Thirty of these, 21 mm apart, make the floor and long sides of a wire basket that hangs under a grooming table. Each runs from one long side of the rim to the other. The rim is 4.5 mm round wire, 330 mm wide between centrelines, and the ends of this part are welded to its inner side.

The floor is held up from below by lengthwise wires 98 mm apart. A full two-litre bottle, about 20 N, may rest on only two of these wires midway between them. The basket should keep a lying clipper from rolling out, and be easy to wipe. No sharp ends at the rim, please: hands go in and out all day. The annual need is 180,000.

At 180,000 a year the piece should be one cut length of round wire with two simple bends, ready for resistance welding. It is S355, 2.3 mm in diameter.

A bottle puts 10 N on one wire midway in a 98 mm span. That is 10 x 98 / 4 = 245 N mm, and with a section modulus of 1.19 mm³ about 205 MPa, under the 355 MPa yield.

The wire hangs 26 mm below the rim's centreline, which makes a rim high enough to stop a clipper. The sides lean out by 20 degrees, so a cloth reaches the corners. The floor is about 304 mm wide, and the bends have a 3 mm radius on the centreline.

At the top the wire lies against the inside of the rim, sunk 0.04 mm into it by the weld. A plain square cut would miss the need for no sharp ends: the wire leans, so the inner edge of each end would stand 1.15 x sin 20° = 0.4 mm above the rim's upper side, where it could scratch a hand. The edge of each end is therefore rounded by 0.5 mm all round before welding; the end still stands about 0.25 mm above the rim, but blunt. It isn't cut shorter: the wire runs 1.2 mm past the middle of the weld, so the rounding leaves 0.7 mm of full wire there, and the weld reaches about 0.4 mm. Bringing the end level with the rim would take the other 0.3 mm and leave the weld nothing to spare.

CAD program (CadQuery, mm):

```python
"""Cross wire."""

from math import cos, radians, sin, tan
import cadquery as cq

RIM_W = 330
RIM_D = 4.5
BASKET_DEEP, WALL_LEAN, WIRE_R, SET_DOWN = 26, 20, 6, 0.04  # welded wires sink into each other
CROSS_D = 2.3
END_R = 0.5  # the ends stand a little above the rim, where hands pass


def u_line(width, depth, radius, plane, lean=0):
    """A wire that hangs from the rim at both ends."""
    a = radians(lean)
    top, floor = (width / 2 + RIM_D / 2 * tan(a), RIM_D / 2), (width / 2 - depth * tan(a), -depth)
    bend = radius * tan(radians(90 - lean) / 2)  # from the corner to the ends of its arc
    side = (floor[0] + bend * sin(a), floor[1] + bend * cos(a))
    flat = floor[0] - bend
    return (
        cq.Workplane(plane)
        .moveTo(-top[0], top[1])
        .lineTo(-side[0], side[1])
        .tangentArcPoint((-flat, floor[1]), relative=False)
        .lineTo(flat, floor[1])
        .tangentArcPoint(side, relative=False)
        .lineTo(*top)
        .wire()
    )


def welded(a, b):
    """From axis to axis of two crossing wires."""
    return (a + b) / 2 - SET_DOWN


CROSS_W = RIM_W - 2 * welded(RIM_D, CROSS_D) / cos(radians(WALL_LEAN))


def cross_line():
    return u_line(CROSS_W, BASKET_DEEP, WIRE_R / 2, "YZ", WALL_LEAN)


path = cross_line()
d = CROSS_D

lean = radians(WALL_LEAN)
start = cq.Plane(
    origin=(0, -(CROSS_W / 2 + RIM_D / 2 * tan(lean)), RIM_D / 2),
    xDir=(1, 0, 0),
    normal=(0, sin(lean), -cos(lean)),
)

result = cq.Workplane(start).circle(d / 2).sweep(path)
result = result.faces("%PLANE").edges().fillet(END_R)
```
